- Task: carry a servo motor's torque through an oil-tight wall into a reducer.
- Datum: the motor's flange face, distances toward the reducer.
- Motor shaft: 32 mm, ends at 58 mm, key 10 × 8 × 40.
- Wall: 52 mm hole from 126 to 134 mm, then a 62 mm seat for a 7 mm wide lip seal, up to 142 mm. Oil lies on the reducer's side.
- Reducer input: keyed bore 32 mm, starting at 146 mm.
- Torque: 27 N m lasting, about 60 N m at peak, both ways, at up to 3,000 rpm.
- For repair, motor and shaft must come out together, without opening the reducer.
- 1,500 a year.

The repair rule sets the diameters. The reducer end is 32 mm, and its key sweeps a 39 mm circle. A 48 mm seal track lets that end slip back through the seal, so motor and shaft leave together.

At 48 mm and 3,000 rpm the lip runs at 7.5 m/s. The last 20 mm of the thick part is therefore induction-hardened and plunge-ground, which 42CrMo4 allows.

The motor end is a blind socket 31.98 mm across and 60 mm deep, a light press on the motor's shaft. Being blind, it lets no oil through. An M6 set screw opposite the key locks it. About 4 mm of wall is left at the keyway's corners. The keyway ends at 58 mm, and in a plain blind socket a slotting tool would have no room to run out there. A groove is therefore turned inside the socket first, from 58 to 64 mm. The keyway's corners lie on a 39.9 mm circle, so the groove is 41 mm across; that leaves 3.5 mm of wall.

Torque is easy: at the reducer end the key seat leaves a 27 mm round core, which sees 60,000/3,865 = 16 MPa. This end is 31.96 mm, so it slides into the reducer, and its 25 mm key drives it.

CAD program (OpenSCAD, mm):

```openscad
// A3 input shaft.

$fn = 96;
eps = 0.01;

TIGHT = 0.01;
SLIP = 0.04;

// Keys: width, height, sunk, length
MOTOR_SHAFT = 32;
MOTOR_REACH = 58;
MOTOR_KEY = [10, 8, 5, 40];
A3_FACE = -95;
ARM_SIDE = 85;
INPUT_KEY = [10, 8, 5, 25];
HUB_LOCK = 6;
HUB_SCREW = [-25, 0, 39];
HUB_SCREW_DEPTH = 10;

A3_SEAL_BORE = 48;  // the keyed end passes through it, so the motor comes out with its shaft
A3_START = 10;
A3_SHOULDER = 144;
A3_END = ARM_SIDE - A3_FACE - 2;
A3_INPUT_D = 32;
A3_LEAD = 1.5;
A3_KEY_Z = ARM_SIDE - A3_FACE - 18;
A3_RUN_OUT = [41, MOTOR_REACH, MOTOR_REACH + 6];  // a groove in the socket for the slotting tool, deeper than the keyway's corners: diameter, from z, to z
A3_DRILL_POINT = 4.5;
SOCKET_LEAD = 0.5;

function keyway_top(bore, key) = bore / 2 + key[1] - key[2] + 0.3;

// The slotted keyway in a hub, toward +x.
module keyway(bore, key, start, end) {
    translate([0, -key[0] / 2, start])
        cube([keyway_top(bore, key), key[0], end - start]);
}

// A round-ended key seat in a shaft, toward +x.
module key_seat(d, z, key) {
    hull()
        for (side = [-1, 1])
            translate([d / 2 - key[2], 0, z + side * (key[3] - key[0]) / 2])
                rotate([0, 90, 0])
                    cylinder(d = key[0], h = key[1]);
}

// A turned shaft, with every standing edge chamfered.
module shaft() {
    r = A3_SEAL_BORE / 2;
    end_r = (A3_INPUT_D - SLIP) / 2;
    rotate_extrude()
        polygon([
            [0, A3_START],
            [r - A3_LEAD, A3_START],
            [r, A3_START + A3_LEAD],
            [r, A3_SHOULDER - A3_LEAD],
            [r - A3_LEAD, A3_SHOULDER],
            [end_r, A3_SHOULDER],
            [end_r, A3_END - A3_LEAD],
            [end_r - A3_LEAD, A3_END],
            [0, A3_END]
        ]);
}

// The motor shaft's socket, with its lead-in and drill point.
module socket() {
    r = MOTOR_SHAFT / 2 - TIGHT;
    rotate_extrude()
        polygon([
            [0, A3_START - eps],
            [r + SOCKET_LEAD, A3_START - eps],
            [r + SOCKET_LEAD, A3_START],
            [r, A3_START + SOCKET_LEAD],
            [r, 70],
            [12.5, 70],
            [12.5, 72],
            [0, 72 + A3_DRILL_POINT]
        ]);
}

difference() {
    shaft();
    key_seat(A3_INPUT_D, A3_KEY_Z, INPUT_KEY);

    // set screw
    translate(HUB_SCREW)
        rotate([0, 90, 0])
            cylinder(d = HUB_LOCK, h = HUB_SCREW_DEPTH);

    socket();
    translate([0, 0, A3_RUN_OUT[1]])
        cylinder(d = A3_RUN_OUT[0], h = A3_RUN_OUT[2] - A3_RUN_OUT[1]);
    keyway(MOTOR_SHAFT, MOTOR_KEY, A3_START - eps, MOTOR_REACH + eps);
}
```
